On a toy's round chest pad, this key skips to the next story. It lies to the right of a round middle key. Datum: the pad's axis and the inner face of the shell; front is toward the child.
- Opening: a quarter ring between radii 6.8 and 13.6 mm. Its straight sides lie 1 mm off the two diagonals; corners 0.9 mm.
- The outer surface is curved both ways: at the height of the pad's axis its radius is 41.6 mm about an upright axis 32.5 mm behind the datum, and it leans back 10.5 degrees, more above and less below.
- Notch in the outer edge, 24 degrees below horizontal: 1.7 mm wide, out to radius 14.3 mm, 2.75 mm forward. The other keys' notches sit elsewhere.
- Rubber pad, 4 mm across, 10.2 mm right of the axis, free face 1.15 mm back; squeeze it 0.45 mm at rest.
- Stops: ribs 2.4 mm wide along the diagonals, 2.2 mm back. Travel 1.2 mm; push 70 N.
- Neighbouring keys' flanges reach 0.45 mm from the diagonals and radius 5.65 mm.
- 60,000 a year.

A quarter ring fits four look-alike openings, so the first risk is a key in the wrong place. A lug 1.2 mm wide, 24 degrees below the middle, enters only this opening's notch.

The cap follows its opening with 0.25 mm of play and the chest's curve on top, standing 0.8 mm proud. A 1 mm flange, 0.8 mm wider than the cap, keeps it in and still clears the next keys' flanges. Its two straight edges overlap the diagonal ribs by 0.75 mm over some 6 mm each, so a 70 N push gives about 8 MPa there.

Inside, walls of 1.1 mm and a top of 1.4 mm keep the ABS even. A cross of 5 x 3.2 mm, centred over the pad, ends 1.6 mm behind the datum and squeezes it by 0.45 mm. An arrow against a bar, 0.3 mm high, is cut into the injection mould.

The model, in FreeCAD:

```python
"""Next key.

x runs to the right, z up, and the front faces -y. The pad's axis lies at x = 0, z = 50.5,
and the inner face of the shell at y = -32.5.
"""

import math

import FreeCAD as App
import Part
from FreeCAD import Vector

DRAFT = 0.6  # degrees, on the sides of the cap and on the cross
LEAN = math.tan(math.radians(DRAFT))
TORSO = (41.7, 39, 51, 36, 2.6)
KEY_Z = 50.5
KEY_HIGH = 1.8
KEY_INNER_R, KEY_OUTER_R, KEY_SPOKE, KEY_PLAY = 6.8, 13.6, 2, 0.25
KEY_PITCH = (KEY_INNER_R + KEY_OUTER_R) / 2
SYMBOL_HIGH, SYMBOL_LINE = 0.3, 0.5
KEY_WELL_Y = -32.5
KEY_TOP, KEY_WALL, KEY_FLANGE, KEY_FLANGE_T, KEY_STEM, KEY_CROSS, KEY_LUG = 1.4, 1.1, 0.8, 1, 5, 3.2, 1.2
SWITCH_H = 5
KEY_LUG_TURN = -24  # from the key's middle: no key fits another's opening
KEY_FREE = 0.3
BUFFER_T = 2
MAIN_Y = -23.6


def blade(x, z, tip, root, wide, high):
    """A rib along y, wide x high at its tip and growing by the draft toward its root in front."""
    grow = (tip - root) * LEAN
    return Part.makeWedge(
        x - wide / 2 - grow, root, z - high / 2 - grow, z - high / 2, x - wide / 2,
        x + wide / 2 + grow, tip, z + high / 2 + grow, z + high / 2, x + wide / 2,
    )


def egg(sizes, inset):
    """Half the outline of head or torso, in y and z, that far under the skin."""
    radius, widest, rise, drop, full = sizes
    points = []
    for degrees in range(-80, 81, 10):
        high, n = (rise, 2) if degrees >= 0 else (-drop, full)
        c, s = math.cos(math.radians(degrees)), abs(math.sin(math.radians(degrees)))
        reach = (c**n + s**n) ** (-1 / n)
        normal = Vector(0, c ** (n - 1) / radius, s ** (n - 1) / high).normalize()
        points.append(Vector(0, radius * reach * c, widest + high * reach * s) - normal * inset)
    skin = Part.BSplineCurve()
    skin.interpolate(points)
    rest = Part.makePolygon([points[-1], Vector(0, 0, points[-1].z), Vector(0, 0, points[0].z), points[0]])
    return Part.Face(Part.Wire([skin.toShape()] + rest.Edges))


def torso_egg(inset):
    """The whole round torso, that far under the skin."""
    return egg(TORSO, inset).revolve(Vector(0, 0, 0), Vector(0, 0, 1), 360)


def key_outline(inset, y, narrow=0):
    """The key's opening in the pad, that much smaller, about the pad's centre; narrow offsets it further inward."""
    corner = max(0.9 - inset, 0.3) - narrow
    inset += narrow
    inner, outer, side = KEY_INNER_R + inset, KEY_OUTER_R - inset, KEY_SPOKE / 2 + inset

    def rounding(radius, way):
        """Start, middle and end of a rounded corner, from the arc to the spoke's side."""
        reach = radius - way * corner
        centre = Vector(math.sqrt(reach**2 - (side + corner) ** 2), side + corner, 0)
        to_arc, to_side = centre * (way / reach), Vector(0, -1, 0)
        middle = (to_arc + to_side).normalize()
        return [centre + d * corner for d in (to_arc, middle, to_side)]

    # the spokes lie at 45 degrees
    turn = math.sqrt(0.5)
    corners = rounding(inner, -1) + rounding(outer, 1)[::-1]
    low = [Vector((p.x + p.y) * turn, y, KEY_Z + (p.y - p.x) * turn) for p in corners]
    high = [Vector(p.x, y, 2 * KEY_Z - p.z) for p in low]
    curves = [
        Part.Arc(low[0], low[1], low[2]),
        Part.LineSegment(low[2], low[3]),
        Part.Arc(low[3], low[4], low[5]),
        Part.Arc(low[5], Vector(outer, y, KEY_Z), high[5]),
        Part.Arc(high[5], high[4], high[3]),
        Part.LineSegment(high[3], high[2]),
        Part.Arc(high[2], high[1], high[0]),
        Part.Arc(high[0], Vector(inner, y, KEY_Z), low[0]),
    ]
    return Part.Wire([curve.toShape() for curve in curves])


def key_prism(inset, back):
    """The outline drawn forward from y = back, narrowing by the draft."""
    length = 14
    return Part.makeLoft([key_outline(inset, back), key_outline(inset, back - length, length * LEAN)], True, True)


def key_lug():
    """Keeps the key out of its neighbours' openings"""
    wide, length = 2 * KEY_FLANGE - 0.2, 2.5
    corner = Vector(KEY_OUTER_R - KEY_PLAY - wide / 2, KEY_WELL_Y - length, KEY_Z - KEY_LUG / 2)
    lug = Part.makeBox(wide, length, KEY_LUG, corner)
    lug.rotate(Vector(0, 0, KEY_Z), Vector(0, -1, 0), KEY_LUG_TURN)
    return lug


def triangle(x, z, radius, y, length):
    """A three-sided prism pointing to +x, drawn forward from y."""
    points = []
    for degrees in (0, 120, 240, 0):
        angle = math.radians(degrees)
        points.append(Vector(x + radius * math.cos(angle), y, z + radius * math.sin(angle)))
    return Part.Face(Part.makePolygon(points)).extrude(Vector(0, -length, 0))


def key_symbol(x, z, y, length):
    """The relief on the key, about the key's middle."""
    line = SYMBOL_LINE
    # an arrow against a bar
    arrow = triangle(x - 0.7, z, 2.2, y, length).cut(triangle(x - 0.7, z, 2.2 - 2 * line, y, length))
    bar = Part.makeBox(line, length, 4, Vector(x + 1.45 - line / 2, y - length, z - 2))
    return arrow.fuse(bar).removeSplitter()


back = KEY_WELL_Y + KEY_FLANGE_T

relief = key_symbol(KEY_PITCH, KEY_Z, -35, 12).common(torso_egg(-KEY_HIGH - SYMBOL_HIGH))

# a cross that bears on the mat's pad
tip = MAIN_Y - SWITCH_H - BUFFER_T - KEY_FREE
stem = blade(KEY_PITCH, KEY_Z, tip, -46, KEY_STEM, KEY_WALL).fuse(
    blade(KEY_PITCH, KEY_Z, tip, -46, KEY_WALL, KEY_CROSS)
)

hollow = key_prism(KEY_PLAY + KEY_WALL, back).common(torso_egg(KEY_TOP - KEY_HIGH)).cut(stem)

key = key_prism(KEY_PLAY, KEY_WELL_Y).common(torso_egg(-KEY_HIGH))
key = key.makeFillet(0.4, [e for e in key.Edges if e.BoundBox.YMax < -36])
key = key.fuse(relief)
# the flange keeps the key in
flange = Part.Face(key_outline(KEY_PLAY - KEY_FLANGE, back)).extrude(Vector(0, -KEY_FLANGE_T, 0))
key = key.fuse(flange).fuse(key_lug()).removeSplitter()
key = key.cut(hollow)
behind = Part.makeBox(20, 5, 20, Vector(KEY_PITCH - 10, back, KEY_Z - 10))
key = key.fuse(stem.common(behind)).removeSplitter()

result = key
Part.show(result)
```
